A 10 mm steel ball supports the tail of a 500 g floor robot. The part asked for keeps that ball in place.

Datum: floor z = 0, ball's centre on x = y = 0.

- The ball rolls against a flat pad of the body at z = 10, which takes the weight.
- Two pilot holes for 2.2 mm screws are in the pad at x = ±10, y = 0.
- The ball must roll in all directions, and mustn't fall out when the robot is lifted.
- Dust and carpet fluff get in and must not jam it.
- The robot crosses mats up to 1.5 mm thick.
- 20,000 a year.

Since the pad carries the weight, the cup only has to surround the ball, and it can do so loosely. Its room is 11 mm across, 0.5 mm clear round the ball's middle, so fluff passes there instead of wedging the ball.

At the bottom the room narrows to a mouth of about 9.3 mm. Its edge lies in the cup's lower face at z = 2.4, where the gap to the rolling ball is 0.3 mm. With the same mouth only half a millimetre higher, the gap would be 0.1 mm, and fluff and grit could jam the ball there. The lifted ball sinks 0.8 mm, rests on that edge and is still held. The cup ends at z = 2.4, which clears a 1.5 mm mat with 0.9 mm to spare, and its lower edge slopes so that it rides over a fold.

The wall is 1.5 mm at the ball's middle. A 1.8 mm flange with two ears lies on the pad and has 2.5 mm holes for the screws. The ball is put in from above, before the cup is screwed on, so nothing has to snap.

Acetal slides well on steel without grease, which would gather dust. The shape opens to both sides and moulds without a slide.

The model, in CadQuery:

```python
"""Castor cup. Holds the ball against the body's pad. z = 0 is the floor."""

import cadquery as cq

SMALL_CLEAR = 2.5
BALL_D = 10.0
BALL_PLAY = 0.5
CASTOR_EARS = 10.0
CUP_CLEAR = 2.4


def both(x, *rest):
    return [(x, *rest), (-x, *rest)]


def level(z):
    return cq.Workplane("XY", origin=(0, 0, z))


def turned(points):
    """A round piece from its half section (r, z)."""
    return cq.Workplane("XZ").polyline(points).close().revolve(360, (0, 0), (0, 1))


r = BALL_D / 2 + BALL_PLAY
cup = (
    level(BALL_D - 1.8)
    .slot2D(2 * CASTOR_EARS + 6.5, 6.5)
    .pushPoints(both(CASTOR_EARS, 0))
    .circle(SMALL_CLEAR / 2)
    .extrude(1.8)
    .union(level(BALL_D - 1.8).circle(r + 1.7).extrude(1.8))
    .union(turned([(0, CUP_CLEAR), (r + 0.2, CUP_CLEAR), (r + 1.5, BALL_D / 2), (r + 1.6, BALL_D - 1), (0, BALL_D - 1)]))
    # the ball's room; its lowest cone runs out through the lower face, so that the mouth's edge, 9.3 across, lies there
    .cut(turned([(0, 1), (4.04, 1), (r - 0.2, CUP_CLEAR + 1.5), (r, BALL_D / 2), (r + 0.08, BALL_D), (0, BALL_D)]))
)

result = cup
```
